Design the foot for a cargo drone's landing leg, 160 a year.

The leg is an upright 16 mm tube, coated and open at the bottom, and its end stands 8.5 mm above the floor. It has a 3 mm cross hole 6 mm above that end, for a pin 24 mm long. Rubber pads, 20 mm across and 4 mm thick, go between foot and hard floor. The foot must not turn on the leg or fall off in flight.

In a hard landing it takes 267 N down and 133 N sideways. It lands on fields, often wet, and shouldn't sink in. Water that gets into the tube must be able to leave.

Soft ground sets the size. Once the pads have sunk in, a plate of 90 × 80 mm spreads 267 N to about 0.04 MPa. It is 6 mm thick, with 16 mm corners and a rounded top edge.

At 160 a year a mould wouldn't pay, so plate and socket are printed in one piece from PA12 powder, which is tough and doesn't rust.

The socket is 16.5 mm wide, for a coated 16 mm tube. Its floor is 4.5 mm above the underside, which with the 4 mm pads puts the tube's end at 8.5 mm. A boss rises to 15 mm and tapers from 31 to 23 mm, widest where it joins the plate.

A 3 mm cross hole lines up with the leg's. The boss is 27 mm wide there, so the 24 mm pin lies below the surface. A 5 mm hole in the floor drains the tube.

CAD program (build123d, mm):

```python
"""Foot. Its underside lies at z = 0, a pad's thickness above the floor; ARM_Z, ARM_TOP, LEG_TOP and LEG_SEAT are heights above the floor."""

from build123d import *

ARM_Z = 492
ARM_H = 45
ARM_WALL = 1.5
ARM_TOP = ARM_Z + ARM_H
LEG_L = 525
LEG_HOLE = 16.5
PLUG_FLANGE = 2
PIN_D = 3
FOOT_PIN = 6
FOOT_DRAIN = 5
FOOT_L, FOOT_W, FOOT_T, FOOT_CORNER, FOOT_BOSS_D, FOOT_BOSS_H = 90, 80, 6, 16, 23, 15
PAD_H = 4
LEG_TOP = ARM_TOP - ARM_WALL
LEG_SEAT = LEG_TOP - PLUG_FLANGE - LEG_L
UP = (Align.CENTER, Align.CENTER, Align.MIN)

with BuildPart() as foot:
    with BuildSketch():
        RectangleRounded(FOOT_L, FOOT_W, FOOT_CORNER)
    extrude(amount=FOOT_T)
    fillet(foot.edges().group_by(Axis.Z)[-1], 2.5)
    with Locations((0, 0, FOOT_T)):
        Cone(FOOT_BOSS_D / 2 + 4, FOOT_BOSS_D / 2, FOOT_BOSS_H - FOOT_T, align=UP)
    with Locations((0, 0, LEG_SEAT - PAD_H)):
        Cylinder(LEG_HOLE / 2, FOOT_BOSS_H, align=UP, mode=Mode.SUBTRACT)
    chamfer(foot.edges().group_by(Axis.Z)[-1].sort_by(SortBy.RADIUS)[0], 0.6)
    Hole(FOOT_DRAIN / 2)
    with BuildSketch(Plane.XZ):  # the pin that keys it to the leg
        with Locations((0, LEG_SEAT - PAD_H + FOOT_PIN)):
            Circle(PIN_D / 2)
    extrude(amount=FOOT_BOSS_D, both=True, mode=Mode.SUBTRACT)

result = foot.part
```
